An electric actuator hangs at its rear on a 12.7 mm cross pin. This part joins the pin to the gearbox. Datum: the pin's axis; z runs forward along the screw.
- 11,350 N at rest, push or pull; pin slack about 0.1 mm.
- A push arrives through a 24 mm needle thrust bearing seated at z 21.15.
- A pull arrives from the gearbox cover: 30 mm hole from z 22.8 to 29.3, then a twelve-point socket, 35.25 mm across flats at its bottom and 5 mm deep. The part goes in from inside, must not turn, and must stay fast both ways.
- The screw's 10 mm tail runs in a 10×14×10 mm bush, from z 10.85 to 20.85.
- A 22 mm lock nut turns with the screw from z 27.5 forward.
- The cover's hole must be tight to IP45; −25 to 65 °C, outdoors.
- Yearly need: 8,000.

Push and pull take different ways through this part. A push lands on the thrust bearing's seat, 11,350 / 298 mm² = 38 MPa, and runs round the bush to the pin. A pull comes in behind the hexagon. Its weakest section is the ring between the O-ring groove and the bearing's recess, 27.7 mm outside and 24.6 mm inside: 11,350 / 127 mm² = 89 MPa, which C45 takes easily.

I turn it from 35 mm hexagon bar, so the head that fits the socket is already there. The hole is cross-drilled, and zinc plating protects the exposed eye.

The eye is 25.4 mm across, so that an M30×1.5 nut passes over it and clamps the cover against the hexagon. Beside the 12.8 mm pin hole it keeps 196 mm², or 58 MPa. Between the hole and the bush's bore 4.4 mm of steel remain. The recess clears the turning lock nut by 1.3 mm.

CAD program (FreeCAD, mm):

```python
"""Rear adapter."""

import math

import FreeCAD as App
import Part
from FreeCAD import Vector

PIN_HOLE = 12.8  # for 1/2 inch mounting pins
PLAY = 0.04
GASKET_T, SQUEEZE = 0.8, 0.09  # one sheet for all hard gaskets, and what the bolts take off it
RING_GROOVE_W = 2
RING_GROOVE_DEPTH = 1.15
COVER_DEPTH = 42.5
COVER_FLOOR = 4
SOCKET_H = 5
THRUST_SEAT = 16.5
EYE_D = 25.4
EYE_END = 13
EYE_L = 30
EYE_THREAD = 30
EYE_AF = 35
EYE_RECESS_D = 24.6
EYE_GROOVE_D, EYE_GROOVE_Z = EYE_THREAD - 2 * RING_GROOVE_DEPTH, 24
LOCK_NUT_T = 8
TAIL_BUSH_D = 14
TAIL_BUSH_L = 10
TAIL_BUSH_SET = 0.3
THRUST_H = 7.5
TAIL_THRUST_H = 5.75
END_SHIM_T, END_PLAY = 0.5, 0.1  # the shim is chosen at assembly
HUB_L = 42
GAP = GASKET_T - SQUEEZE
Z_HOUSING = 68.5
Z_COVER = Z_HOUSING - GAP
Z_COVER_BACK = Z_COVER - COVER_DEPTH
Z_SOCKET = Z_COVER_BACK + COVER_FLOOR
Z_SHOULDER = Z_HOUSING + THRUST_SEAT - THRUST_H
Z_HUB = Z_SHOULDER - HUB_L
Z_LOCK_NUT = Z_HUB - LOCK_NUT_T
Z_RECESS = Z_LOCK_NUT - END_SHIM_T - TAIL_THRUST_H - END_PLAY
Z_TAIL_BUSH = Z_RECESS - TAIL_BUSH_SET - TAIL_BUSH_L


def section(*points):
    """A face through (radius, z) points, to be revolved about z."""
    corners = [Vector(r, 0, z) for r, z in points]
    return Part.Face(Part.makePolygon(corners + corners[:1]))


shoulder, groove_end, top = EYE_L - EYE_END, EYE_GROOVE_Z + RING_GROOVE_W, Z_SOCKET + SOCKET_H
eye, thread, groove, recess = EYE_D / 2, EYE_THREAD / 2, EYE_GROOVE_D / 2, EYE_RECESS_D / 2
origin, z_axis = Vector(0, 0, 0), Vector(0, 0, 1)

adapter = section((0, -EYE_END), (eye - 1, -EYE_END), (eye, 1 - EYE_END), (eye, shoulder - 1), (thread - 1, shoulder - 1), (thread, shoulder),
                  (thread, EYE_GROOVE_Z), (groove, EYE_GROOVE_Z), (groove, groove_end), (thread - PLAY / 2, groove_end), (thread - PLAY / 2, Z_SOCKET), (0, Z_SOCKET)).revolve(origin, z_axis, 360)

corner = EYE_AF / 2 / math.cos(math.pi / 6)
hexagon = [Vector(corner * math.cos(i * math.pi / 3), corner * math.sin(i * math.pi / 3), Z_SOCKET) for i in range(6)]
head = Part.Face(Part.makePolygon(hexagon + hexagon[:1])).extrude(Vector(0, 0, SOCKET_H))
adapter = adapter.fuse(head).removeSplitter()

bore = section((0, top), (recess + 1, top), (recess, top - 1), (recess, Z_RECESS), (TAIL_BUSH_D / 2, Z_RECESS), (TAIL_BUSH_D / 2, Z_TAIL_BUSH), (0, Z_TAIL_BUSH)).revolve(origin, z_axis, 360)
adapter = adapter.cut(bore)  # for the screw's lock nut, thrust bearing and bush
adapter = adapter.cut(Part.makeCylinder(PIN_HOLE / 2, EYE_AF, Vector(-EYE_AF / 2, 0, 0), Vector(1, 0, 0)))

result = adapter
Part.show(result)
```
